Design the outer pole of a ring-shaped holding brake. It takes flux from a flat ring magnet, leads it round a coil and pulls an armature. Z 0 is the face on the magnet, which measures 39.2 x 63 mm.

A brass ring, 39.04 mm outside, presses into the pole from Z 0 and reaches Z 2.8; it centres the pole. The coil's bobbin is 57.6 mm across and occupies Z 3 to Z 15. The armature is a flat steel disc 64 mm across, and it closes at Z 17.5 on this pole and on an inner one at the same height. This pole's share of the pull is 400 N, and iron saturates not far above 1.7 T. Two coil leads leave upward at Z 7 through a plug with a 4 mm round peg. We make 20,000 a year.

Pull rises with the square of flux density, so the pole face should be small and nearly saturated while the iron behind it is not. For 400 N at 1.7 T the face needs about 350 mm².

The pole is a cup 64 mm across with a 3 mm wall and a 3 mm floor. A bevel inside the rim narrows the face to 1.8 mm, or 352 mm². The full wall has 575 mm², so the same flux runs there at only 1.0 T.

A cup with a bevel can be pressed from iron powder in one stroke, and sintered steel carries the flux. The bevel starts with a 0.2 mm flat, which keeps the punch's edge blunt.

Three places need cutting: the 39 mm bore for the brass ring, the 4 mm lead hole at Z 7, and the face, which is ground. The inside is 58 mm across, so the bobbin drops in with 0.2 mm a side.

CAD program (CadQuery, mm):

```python
"""Outer pole."""

import math
import cadquery as cq

LEAD_IN = 0.5
BRAKE_D = 64
INNER_POLE = (27, 37)
OUTER_POLE_L, OUTER_POLE_WALL, OUTER_POLE_WEB, SHUNT_GAP = 17.5, 3, 3, 1
OUTER_POLE_BEVEL = 1.2
BEVEL_ANGLE = 30
BEVEL_FLAT = 0.2
BRAKE_LEAD_HOLE, BRAKE_LEAD_FROM = 4, 7


def lean(depth, angle):
    return depth * math.tan(math.radians(angle))


def pole_bevel(bore, width, face):
    """Outline from a pole's bore to its face; it starts with a flat, which keeps the punch's edge blunt."""
    floor = face - lean(width - BEVEL_FLAT, BEVEL_ANGLE)
    return [(bore, floor), (bore + BEVEL_FLAT, floor), (bore + width, face)]


CENTRING_D = INNER_POLE[1] + 2 * SHUNT_GAP


def outer_pole_bore():
    return [(CENTRING_D / 2 + 0.3, 0), (CENTRING_D / 2, LEAD_IN), (CENTRING_D / 2, OUTER_POLE_WEB)]


outside, wall = BRAKE_D / 2, OUTER_POLE_WALL
pole = (
    cq.Workplane("XZ")
    .polyline([
        *outer_pole_bore(),
        (outside - wall, OUTER_POLE_WEB),
        *pole_bevel(outside - wall, OUTER_POLE_BEVEL, OUTER_POLE_L),
        (outside, OUTER_POLE_L),
        (outside, 0),
    ])
    .close()
    .revolve(360, (0, 0, 0), (0, 1, 0))
)
lead_hole = (
    cq.Workplane("XZ", origin=(0, outside + 1, BRAKE_LEAD_FROM))
    .circle(BRAKE_LEAD_HOLE / 2)
    .extrude(2 * wall)
)

result = pole.cut(lead_hole)
```
